Hardened gripper fingers slide in a slot in a soft aluminium body. One of these pieces on each side keeps them off the aluminium.

Datum: middle of the slot's floor, heights upward.
- Slot: 7.6 mm wide, 23 mm long, 18.5 mm deep; its mouth flares from 18.2 mm up.
- Fingers: 6.96 mm thick. Total side play should stay below about 0.05 mm.
- Guide pins, 2.5 mm, cross the slot 3.75 mm either side of the middle at a height of 9.8 mm. They are fitted afterwards.
- Lever pivots, 2.5 mm, cross it 8 mm either side at a height of 3.2 mm. They are already in place when the piece goes in from above.
- A loose 2 x 6 mm cross pin at the middle must not escape sideways. It stands 2 mm up with the gripper open and rises to 4.6 mm as it closes.
- Side load: 0.53 N m tipping a finger against the slot's wall.
- 8,000 a year; greased, some dust.

The gap allows 0.3 mm a side: 7.6 - 2 x 0.3 - 6.96 leaves 0.04 mm of play. That play depends on the sheet's thickness, so I use hard precision-rolled 301 strip and leave its thickness as rolled. A compound die cuts holes and outline in one stroke, which keeps them in place to each other.

The sheet is 22.6 x 18.2 mm and ends where the slot's mouth begins to flare. It stands on the floor. Two notches, 2.7 mm wide and 4.7 mm high, open downward and pass over the lever pivots already there. The guide pins then go through two 2.8 mm holes and stop the sheet from lifting out, so it needs no screws or glue.

Between the notches the sheet is unbroken down to the floor. It covers the ends of the loose cross pin and shuts it in. Corners are rounded to 0.8 mm.

The model, in CadQuery:

```python
"""Wear sheet."""

import cadquery as cq

BODY_W = 23
BODY_L = 49.5
SLOT_FLOOR = 31
SLOT_LEAD = 0.3
GUIDE_X, GUIDE_Z = 3.75, 40.8
PIVOT_X, PIVOT_Z = 8, 34.2
SHEET_T, SHEET_INSET, SHEET_HOLE, SHEET_R = 0.3, 0.2, 2.8, 0.8
SHEET_W, SHEET_H = BODY_W - 2 * SHEET_INSET, BODY_L - SLOT_LEAD - SLOT_FLOOR
SHEET_HOLES = [(side * GUIDE_X, GUIDE_Z - SLOT_FLOOR) for side in (-1, 1)]
NOTCH_W, NOTCH_H = 2.7, PIVOT_Z - SLOT_FLOOR + 1.5


def sheet_corners():
    """Corners of the wear sheet, its lower edge on y = 0"""
    half, near, far = SHEET_W / 2, PIVOT_X - NOTCH_W / 2, PIVOT_X + NOTCH_W / 2
    right = [(near, 0), (near, NOTCH_H), (far, NOTCH_H), (far, 0), (half, 0), (half, SHEET_H)]
    return right + [(-x, y) for x, y in reversed(right)]


sheet = (
    cq.Workplane("XY")
    .polyline(sheet_corners())
    .close()
    .extrude(SHEET_T)
    .edges("|Z")
    .fillet(SHEET_R)
    .faces(">Z")
    .workplane(origin=(0, 0, 0))
    .pushPoints(SHEET_HOLES)
    .hole(SHEET_HOLE)
)

result = sheet
```
